Design the fixed column holding a vacuum pump's motor and magnetic bearings inside its rotor. Heights are from the base's top face.

- Base: 112 mm bore, six M5 threads from 30° on a 124 mm circle; a gas channel starts at 138 mm diameter.
- Core stack, inserted from below: 89.96 mm across, from 19 to 135 mm. Its top coils stand 3 mm higher. Notches at 45°, at 21, 39, 73, 111 and 133 mm, must be keyed.
- Bearing housing: 89.95 mm spigot, flange face at -6 mm, six M4 screws from 15° on a 101 mm circle.
- Touchdown bearing: 62 mm across, at 144 to 156 mm, under a plate with four M3 screws on a 70 mm circle.
- Rotor bore: 104 mm up to 145 mm, narrowing to 94 mm at 156 mm.

The magnets push sideways with an estimated 200 N at 111 mm. Winding heat must reach the base. Inside is rough vacuum. Yearly need: 400.

Heat and room decide this part. It is turned from 6061-T6, which conducts about ten times better than stainless steel, then drilled and tapped. The bore is 90 mm and the outside 100 mm, which leaves 2 mm to the rotor.

The 5 mm wall is stiff enough. With 200 N acting 103 mm above the foot flange, it bends 200 × 103³ / (3 × 69,000 × 1.69 × 10⁶) = 0.0006 mm. So short a tube also shears, by about 2 × 200 × 103 / (26,000 × 1,492) = 0.0011 mm, which makes 0.0017 mm in all.

The stack slides up to a shoulder at 135 mm. Above that, a recess 82 mm across and 6 mm high clears the top coils. Five M3 threads through the wall take set screws that key the cores.

A 3 mm thick lip carries the touchdown bearing's outer race. Outside, the top tapers to 80 mm, because a square 100 mm end would hit the rotor where it narrows to 94 mm. The foot flange is 136 mm across, so it stops 1 mm short of the gas channel, and a 111.9 mm spigot centres it.

CAD program (build123d, mm):

```python
"""Column. Names in _Z are heights over the pump's floor, 80 mm below the base's top face; the solid's origin is on that face."""

from itertools import accumulate
from math import cos, radians, sin
from build123d import *

EDGE = 0.3
PLAY = 0.05
CLEAR = {3: 3.4, 4: 4.5, 5: 5.5, 6: 6.6, 8: 9, 12: 14}
TAPPED = {3: 7.5, 4: 10, 5: 11, 6: 12, 8: 15, 12: 24}  # depth of blind threads
BASE_H = 80
MOUTH = (1, 3)
CAVITY_R = 56
CHANNEL_R = (69, 88)
FOOT_T = 8  # thickness of the foot flange
COLUMN_R, COLUMN_Z, COLUMN_TOP_Z, COLUMN_SCREWS = 50, 74, 236, (62, 6, 30)
CORE_R = 45
LEDGE_R = 41
ROOF_Z = 221
KEY_ANGLE = 45
SENSOR_H, LOWER_H, MOTOR_H, UPPER_H, SHORT_H, LONG_H = 4, 12, 24, 20, 10, 16
CORE_Z = list(accumulate([SENSOR_H, SHORT_H, LOWER_H, LONG_H, MOTOR_H, LONG_H, UPPER_H, SHORT_H, SENSOR_H], initial=99))
KEY_Z = [(foot + top) / 2 for foot, top in zip(CORE_Z[::2], CORE_Z[1::2])]
UPPER_BEARING = (20, 31, 12)
RETAINER_SCREWS = (35, 4, 45)
HOUSING_SCREWS = (50.5, 6, 15)


def polar(r, angle, z=0):
    return r * cos(radians(angle)), r * sin(radians(angle)), z


def around(circle, z=0):
    return [Pos(Z=z) * place for place in PolarLocations(*circle).local_locations]


def turned(*corners, foot=0, edge=EDGE):
    """Revolves a half section, given anticlockwise as (radius, height) or (radius, height, fillet); outside corners are chamfered."""
    points = [Vector(c[0], c[1] - foot) for c in corners]
    with BuildPart() as body:
        with BuildSketch(Plane.XZ) as section:
            Polygon(*points, align=None)
            for corner, before, point, after in zip(corners, points[-1:] + points, points, points[1:] + points):
                vertex = section.vertices().sort_by_distance(point)[0]
                come, go = (point - before).normalized(), (after - point).normalized()
                if len(corner) == 3:
                    fillet(vertex, corner[2])
                elif edge and point.X > 0 and come.cross(go).Z > 0.999:
                    chamfer(vertex, edge)
        revolve(axis=Axis.Z)
    return body.part


def tapped_hole(d):
    Hole(d / 2, TAPPED[d])


def radial(r, angle, z):
    """A place whose axis points away from the pump's."""
    return Plane(polar(r, angle, z), (0, 0, 1), polar(1, angle)).location


KEYS = [radial(COLUMN_R, KEY_ANGLE, z - BASE_H) for z in KEY_Z]

flange_r, spigot_r, seat_r, seat = CHANNEL_R[0] - 1, CAVITY_R - PLAY, UPPER_BEARING[1], COLUMN_TOP_Z - UPPER_BEARING[2]
with BuildPart() as column:
    add(turned((CORE_R + MOUTH[0], COLUMN_Z), (spigot_r, COLUMN_Z), (spigot_r, BASE_H), (flange_r, BASE_H), (flange_r, BASE_H + FOOT_T),
               (COLUMN_R, BASE_H + FOOT_T, 3), (COLUMN_R, seat), (COLUMN_R - 10, COLUMN_TOP_Z), (seat_r, COLUMN_TOP_Z), (seat_r, seat),
               (seat_r - 3, seat), (seat_r - 3, ROOF_Z), (LEDGE_R, ROOF_Z, 1), (LEDGE_R, CORE_Z[-1]), (CORE_R, CORE_Z[-1]),
               (CORE_R, COLUMN_Z + MOUTH[1]), foot=BASE_H))
    with PolarLocations(*COLUMN_SCREWS):
        Hole(CLEAR[5] / 2)
    with Locations(around(HOUSING_SCREWS, COLUMN_Z - BASE_H)):
        tapped_hole(4)
    with Locations(around(RETAINER_SCREWS, COLUMN_TOP_Z - BASE_H)):
        tapped_hole(3)
    with Locations(KEYS):
        tapped_hole(3)

result = column.part
```
